At four front joints of a robot's lift, a bushed arm swings on a pin that can be held from one side only. The arm is 12 mm thick and has a 20 mm dry bush with a 30 mm flange, 1.5 mm thick; the plate that holds the pin has a 16 mm reamed hole with a 0.5 mm chamfer at its mouth and is 20.5 mm thick at two joints and 12 mm at the others, with its back open to a spanner. The load is 7 kN, 7.5 mm out from the plate's face, and a 12 mm proximity switch reads the outer end of one pin from 2 mm away; one design must serve all 2,000 a year, indoors and without grease.

Held at one end, the pin bends most where it enters the plate: 7 kN × 7.5 mm = 53 N m, or 131 MPa in the 16 mm pilot. I therefore take 42CrMo4. The journal is induction hardened, and journal and pilot are ground. A sharp corner between pilot and shoulder would lie just where the pin bends most, and no grinding wheel can cut one. This corner therefore has a radius of 0.4 mm, which the hole's chamfer clears. The notch then raises the stress about 2.2 times, to 290 MPa, which 42CrMo4 bears when quenched and tempered.

The pilot carries the shear in the reamed hole, and the thread only draws the shoulder against the plate. The pilot is 11.5 mm long, so it also fits the 12 mm plate without standing proud. Behind it, an M12 × 1.25 thread ends 33 mm from the shoulder. That leaves 12.5 mm behind the thick plate, room for a 2.5 mm washer and a thin nut of 6 mm, but not for a full nut of 10.8 mm. Threadlocker keeps the nut from working loose as the arm swings.

The journal is 15.5 mm long: arm, flange and 1 mm free on each side. A 32 mm collar keeps the arm on. The 19 mm hexagon outside it takes a spanner and gives the switch a flat steel face.

The part in CadQuery (millimetres):

```python
"""Pivot pin. z = 0 is the shoulder. The pilot takes the shear in a reamed hole, and a nut on the M12 x 1.25 thread only draws the shoulder up."""

import math

import cadquery as cq

PIN_D = 20
PIN_PLAY = 0.04
BUSH_FLANGE = 1.5
PLATE_T = 12
LINK_PLAY = 1
PIN_HEAD, PIN_HEX, PIN_PILOT, PIN_SHANK = (32, 2, 8), 19, (16, 11.5), 33  # flange diameter, flange, whole head; the pilot's diameter and length
JOURNAL = PLATE_T + BUSH_FLANGE + 2 * LINK_PLAY


def turned(profile):
    """A round solid about Z from its (diameter, z) corners."""
    return cq.Workplane("XZ").polyline([(d / 2, z) for d, z in profile]).close().revolve(360, (0, 0, 0), (0, 1, 0))


PIN_RELIEF, PILOT_D = (10.2, 2.5), PIN_PILOT[0] - 0.02
PIN_ROOT_R = 0.4  # between pilot and shoulder, where the pin bends most; the hole's 0.5 mm chamfer clears it

d, (flange, lip, head), (neck, relief), pilot = PIN_D - PIN_PLAY, PIN_HEAD, PIN_RELIEF, PIN_PILOT[1]
part = turned([(0, -PIN_SHANK), (10, -PIN_SHANK), (12, 1 - PIN_SHANK), (12, -pilot - relief), (neck, -pilot - relief), (neck, -pilot), (PILOT_D - 1, -pilot), (PILOT_D, 0.5 - pilot),
               (PILOT_D, 0), (d - 0.6, 0), (d, 0.3), (d, JOURNAL), (flange, JOURNAL), (flange, JOURNAL + lip), (0, JOURNAL + lip)])
part = part.edges("%CIRCLE").filter(lambda e: abs(e.Center().z) < 0.01).sort(lambda e: e.radius()).first().fillet(PIN_ROOT_R)
hexagon = cq.Workplane("XY").workplane(offset=JOURNAL + lip).polygon(6, PIN_HEX / math.cos(math.pi / 6)).extrude(head - lip)

result = part.union(hexagon)
```
